- A vibrating machine stands on a steel drum, 571.5 mm outside diameter, on a concrete floor. Three of these parts, 120° apart, tie the drum down.
- Each takes one 5/8 in (15.9 mm) anchor bolt, 311 mm from the drum's centre line, so 25.25 mm outside its wall. The holes in the concrete are drilled on site.
- Sideways load: 6 kN on the whole base for a few seconds as the machine runs down, 577 mm above the floor.
- Lift on one anchor: the empty machine weighs 8.9 kN, its centre of gravity lies about 35 mm toward the motor, and it tips on the drum's rim, so (6 kN × 0.577 m − 8.9 kN × 0.251 m) / 0.597 m = 2.1 kN.
- Wet floor, soapy water.
- 120 a year.

Each tab has to turn a pull on the drum's wall into a pull on a bolt in the floor. Stock angle already has the two faces for that, so the part is a 45 mm length sawn from 50.8 × 50.8 × 6.35 mm S235 angle, with one drilled hole. It needs no bending or welding of its own.

One leg stands against the drum and is welded there; the other lies on the concrete. Over 45 mm the round wall falls back only 0.9 mm at each end of the flat leg, which a fillet weld bridges. Bare S235 would rust on the wet floor, so the tab is painted with the drum after welding.

The hole is 19 mm, 3 mm over the bolt, because holes in concrete wander. It lies 25.25 mm from the heel, near the middle of the leg.

Lift bends the foot between bolt and upright leg: 2.1 kN × 18.9 mm = 40 N m. On a section of 45 × 6.35 mm that is about 130 MPa, below the steel's yield of 235 MPa.

CAD program (OpenSCAD, mm):

```openscad
// Anchor tab. 2 x 2 x 1/4 in angle, its heel at the origin.

$fn = 96;

PLATE_1_4 = 6.35;
BASE_R = 285.75;

// for 5/8 in anchors: the springs shake the base sideways with 1.5 kN, and with 6 kN through resonance
TAB_LEG = 50.8;
TAB_W = 45;
TAB_T = PLATE_1_4;
ANCHOR_R = 311;
ANCHOR_HOLE = 19;

eps = 0.1;

module tab() {
    difference() {
        rotate([90, 0, 90])
            linear_extrude(height = TAB_W, center = true)
                polygon([
                    [0, 0], [TAB_LEG, 0], [TAB_LEG, TAB_T],
                    [TAB_T, TAB_T], [TAB_T, TAB_LEG], [0, TAB_LEG]
                ]);
        translate([0, ANCHOR_R - BASE_R, -eps])
            cylinder(h = TAB_T + 2 * eps, d = ANCHOR_HOLE);
    }
}

tab();
```
